Upright 10 mm bars carry spray nozzles in front of a fogger's duct, standing on a 1.2 mm sheet floor that cannot hold them straight. Design what steadies one bar at its bottom. With the bar's axis as zero, the floor ends 10 in front, and the flat face of a 20 mm square cross tube, lying on the floor, is 62 behind. That tube can take the load. A person may pull the top nozzle with 50 N, about 400 above the cross tube. The bar is screwed up from below and must come out again, unwelded. The place is always wet with chemical. 300 a year.

A 50 N pull at that height is a moment of about 20 N m, and it has to reach the cross tube without bending the floor. A short arm of 20 × 20 × 1.5 square tube in 304 does it: it butts flat against the cross tube and is welded there.

The bar stands through both walls of the arm. Their mid-planes are 18.5 apart, so each wall takes about 1.1 kN, which on 10 × 1.5 mm is 73 MPa. The arm itself, weakened by the two holes, sees about 60 MPa.

The piece is 72 long and ends flush with the floor's front edge. Both holes are 10.1, drilled in one pass so that they line up. The bar slides in by hand and stands upright, with no weld to soften it.

The model, in FreeCAD:

```python
"""Post foot. Reaches from the cross tube (the sill) out to the floor's front edge; the bar (the post) stands through both its walls.
Zero is on the bar's axis at half the arm's height, and y runs back to the cross tube."""

import FreeCAD as App
import Part
from FreeCAD import Vector

DOWN = Vector(0, 0, -1)
MOUTH = -495
LIP = 35
RIB = 20
RIB_WALL = 1.5
RIB_R = 2.5
SILL_X = -448
POST_X = -520
POST_D = 10


def rounded_bar(w, h, r, start, end):
    """A solid bar along y with its four long edges rounded."""
    bar = Part.makeBox(w, end - start, h, Vector(-w / 2, start, -h / 2))
    middle = (start + end) / 2
    long_edges = [e for e in bar.Edges if abs(e.CenterOfMass.y - middle) < 0.01]
    return bar.makeFillet(r, long_edges)


def box_tube(w, h, wall, r, start, end):
    """A length of rectangular tube along y."""
    outside = rounded_bar(w, h, r, start, end)
    inside = rounded_bar(w - 2 * wall, h - 2 * wall, r - wall, start, end)
    return outside.cut(inside)


POST_FOOT_ENDS = (MOUTH - LIP - POST_X, SILL_X - RIB / 2 - POST_X)
POST_FOOT_HOLE = Part.makeCylinder((POST_D + 0.1) / 2, RIB + 1, Vector(0, 0, RIB / 2), DOWN)

result = box_tube(RIB, RIB, RIB_WALL, RIB_R, *POST_FOOT_ENDS).cut(POST_FOOT_HOLE)
Part.show(result)
```
